Each phase of our oil-cooled voltage stabilizer has a ring autotransformer standing on two steel rails in the tank. Design the plate that carries it. Datum: ring axis and plate underside, with x across the rails.

- Rails: they support from x = 70 to 100 and from -100 to -130 mm, with M8 threads at x = 83 and -113, y = ±110.
- On top: a flat seat, 160 mm across, with six 8 mm oil passages at radius 29, the first on the x axis, and M4 threads at (±52, 0). A post with an M24 end and a 36 mm shoulder stands in the middle.
- Terminal board: upright, 90 mm wide at its foot, its back at x = -134, with M4 screws at y = ±30, z = 28. The ring beside it reaches radius 126.
- Cable cleats limit y to ±121.

The ring's clamping pushes down with 1.7 kN at radius 73 and pulls the middle up equally. The regulator weighs about 25 kg. Oil reaches 85 °C. We need 600 a year.

The plate has to bridge two rails, take the clamping of the ring and hold a terminal board upright. One piece of 4 mm S235, laser-cut and folded, does all three. It is zinc-plated.

The flat is 225 × 240 mm, which reaches both rails and stays 1 mm inside the cleats. Clamping bends it most along y = 0, through five holes. Half the load, 850 N, acts at a lever of about 37 mm on 175.5 × 4² / 6 = 468 mm³, which gives 67 MPa on average, well under the 235 MPa yield.

A tab 90 mm wide is folded up to 40 mm, with its outer face at x = -134. Its two M4 holes are tapped, which saves holding nuts in the narrow gap to the ring.

Six 8 mm holes line up with those in the seat, so oil can rise through the ring's bore. Two 4.5 mm holes take the seat's screws from below, and four 9 mm holes the rail bolts.

The model, in OpenSCAD:

```openscad
// Regulator base.

$fn = 96;
eps = 0.01;

CLEAR = [[4, 4.5], [8, 9], [24, 24.5]];  // screw or shaft size, clearance hole
RAIL_HOLE_X = 98;
RING_X = 15;
BASE_T = 4;
BASE_BACK = -126;
BASE_FRONT = 99;
BASE_L = 240;
BASE_BOLT_Y = 110;
BASE_R = 8;
TAB_X = -134;
TAB_W = 90;
TAB_H = 40;
TAB_SCREWS = [[-30, 28], [30, 28]];

function corners(width, height, at = [0, 0]) =
    [for (u = [-1, 1], v = [-1, 1]) at + [u * width / 2, v * height / 2]];

function around(radius, count, start = 0) =
    [for (k = [0 : count - 1]) radius * [cos(start + 360 * k / count), sin(start + 360 * k / count)]];

function arc(centre, radius, from, to, steps = $fn / 4) =
    [for (k = [0 : steps]) let (a = from + (to - from) * k / steps) centre + radius * [cos(a), sin(a)]];

BASE_BOLTS = corners(2 * RAIL_HOLE_X, 2 * BASE_BOLT_Y, [-RING_X, 0]);
OIL_HOLES = around(29, 6);
SEAT_SCREWS = around(52, 2);

module discs(diameter, at = [[0, 0]]) {
    for (p = at) translate(p) circle(d = diameter);
}

module plate() {
    linear_extrude(height = BASE_T)
        offset(r = BASE_R)
            translate([BASE_BACK + BASE_R, -BASE_L / 2 + BASE_R])
                square([BASE_FRONT - BASE_BACK - 2 * BASE_R, BASE_L - 2 * BASE_R]);
}

// Section of the folded sheet; square bend, inside radius one thickness.
module tab() {
    bend = [TAB_X + 2 * BASE_T, 2 * BASE_T];
    rotate([90, 0, 0])
        linear_extrude(height = TAB_W, center = true)
            polygon(concat(
                [[TAB_X, TAB_H]],
                arc(bend, 2 * BASE_T, 180, 270),
                [[0, 0], [0, BASE_T]],
                arc(bend, BASE_T, 270, 180),
                [[TAB_X + BASE_T, TAB_H]]
            ));
}

module base() {
    difference() {
        union() {
            plate();
            tab();
        }
        translate([0, 0, -eps])
            linear_extrude(height = BASE_T + 2 * eps) {
                discs(lookup(24, CLEAR));
                discs(8, OIL_HOLES);
                discs(lookup(4, CLEAR), SEAT_SCREWS);
                discs(lookup(8, CLEAR), BASE_BOLTS);
            }
        translate([TAB_X - eps, 0, 0])
            rotate([90, 0, 90])
                linear_extrude(height = BASE_T + 2 * eps)
                    discs(4, TAB_SCREWS);
    }
}

base();
```
